A surface grinder's coolant tank stands on the floor beside the machine. Its front part needs a cover against swarf and spray.

The rim is level, of 4 mm steel sheet, 226 mm above the floor. Measured over its outer faces from the front corner on the machine's side, it is 206 mm wide at the front and 331 mm wide 1,122 mm further back. There a fixed plate begins, lying on the same rim. The machine's side is straight and square to the front; the other side slants outwards. The front corner on that slanting side has an outside radius of 44 mm.

A settling screen inside ends 4 mm below the rim. A gearmotor hangs 235 to 260 mm above the machine's side of the rim, over the first 800 mm.

Once a week one person uncovers the tank without tools, lifts out the screen and rakes out the swarf. The coolant is water-based. The cover carries no machine load. We need six a year.

The tank is opened every week, so the lid simply lies on the rim, with no screws to undo. A hinge on the machine's side would not work: 800 mm back the lid is about 300 mm wide, and upright it would strike the gearmotor.

It is one flat piece of 4 mm S235, laser-cut, with two handles welded on top, and painted against the coolant. Six a year need no press tool, and the slanting side and the 48 mm corner radius cost nothing extra to cut. The sheet weighs 9.7 kg (0.308 m² x 4 mm x 7.85 kg/dm³), and 9.9 kg with its handles: that is light enough for one person, and its weight holds it down. Being flat underneath, it clears the screen by 4 mm.

The lid is 1,124 mm long and widens from 212 to 337 mm. It overhangs the rim by about 4 mm at the front and on the slanting side, and by 2 mm on the machine's side, so the rim stays covered if the lid is laid down slightly askew. A 2 mm gap to the fixed plate lets it drop in freely.

An edge that stands 2 to 4 mm past the rim is too little for fingers under 9.7 kg. So the lid has two bow handles of 10 mm round steel bar, 120 mm long and 40 mm high inside, welded on top along its middle, 350 and 850 mm from the front edge. The centre of mass lies between them, 605 mm from that edge, so the lid hangs level. The handles reach 54 mm above the rim, which leaves 181 mm for the hands under the gearmotor.

CAD program (CadQuery, mm):

```python
"""Tank lid. Its underside, z = 0, lies on the rim. The origin is 4 mm inside the outer face of the rim's machine side
and 2 mm inside that of its front; x runs toward the machine, y to the rear. TANK_PLAN and TANK_SEAM_Y count from the machine's own origin."""

import cadquery as cq

TANK_PLAN = [(-870, 1680), (-1070, 1680), (-1280, 3560), (-870, 3560)]
TANK_SHEET = 4
TANK_SEAM_Y = 2800
HANDLE_BAR, HANDLE_ROOM, HANDLE_BEND = 10, (120, 40), 15  # diameter; length and height inside; bend radius of the bar's middle
HANDLE_YS = (350, 850)  # from the front edge


def tank_plan(grow=0):
    spots = [(x - TANK_PLAN[0][0], y - TANK_PLAN[0][1]) for x, y in TANK_PLAN]
    return [(x + i * grow, y + j * grow) for (x, y), (i, j) in zip(spots, ((1, -1), (-1, -1), (-1, 1), (1, 1)))]


plan = tank_plan(6)
seam_y = TANK_SEAM_Y - TANK_PLAN[0][1] - 2

# The sheet behind the seam
beyond_seam = cq.Workplane("XY", origin=(-500, seam_y, 0)).box(550, 2000 - seam_y, TANK_SHEET, centered=False)

# A bow handle of round bar; its feet are drawn into the sheet, to which they are welded
foot_y, foot_z = -(HANDLE_ROOM[0] + HANDLE_BAR) / 2, TANK_SHEET / 2
bend_z = TANK_SHEET + HANDLE_ROOM[1] + HANDLE_BAR / 2 - HANDLE_BEND
bow = (
    cq.Workplane("YZ")
    .moveTo(foot_y, foot_z)
    .lineTo(foot_y, bend_z)
    .tangentArcPoint((HANDLE_BEND, HANDLE_BEND))
    .lineTo(-foot_y - HANDLE_BEND, bend_z + HANDLE_BEND)
    .tangentArcPoint((HANDLE_BEND, -HANDLE_BEND))
    .lineTo(-foot_y, foot_z)
)
handle = cq.Workplane("XY", origin=(0, foot_y, foot_z)).circle(HANDLE_BAR / 2).sweep(bow)

# Each handle stands halfway between the machine's side and the slanting one
slant = (plan[2][0] - plan[1][0]) / (plan[2][1] - plan[1][1])
handles = [handle.translate(((plan[0][0] + plan[1][0] + slant * y) / 2, plan[0][1] + y, 0)) for y in HANDLE_YS]

result = (
    cq.Workplane("XY")
    .polyline(plan)
    .close()
    .extrude(TANK_SHEET)
    .cut(beyond_seam)
    .edges("|Z")
    .edges(cq.selectors.NearestToPointSelector((*plan[1], TANK_SHEET / 2)))
    .fillet(48)
    .union(handles[0])
    .union(handles[1])
)
```
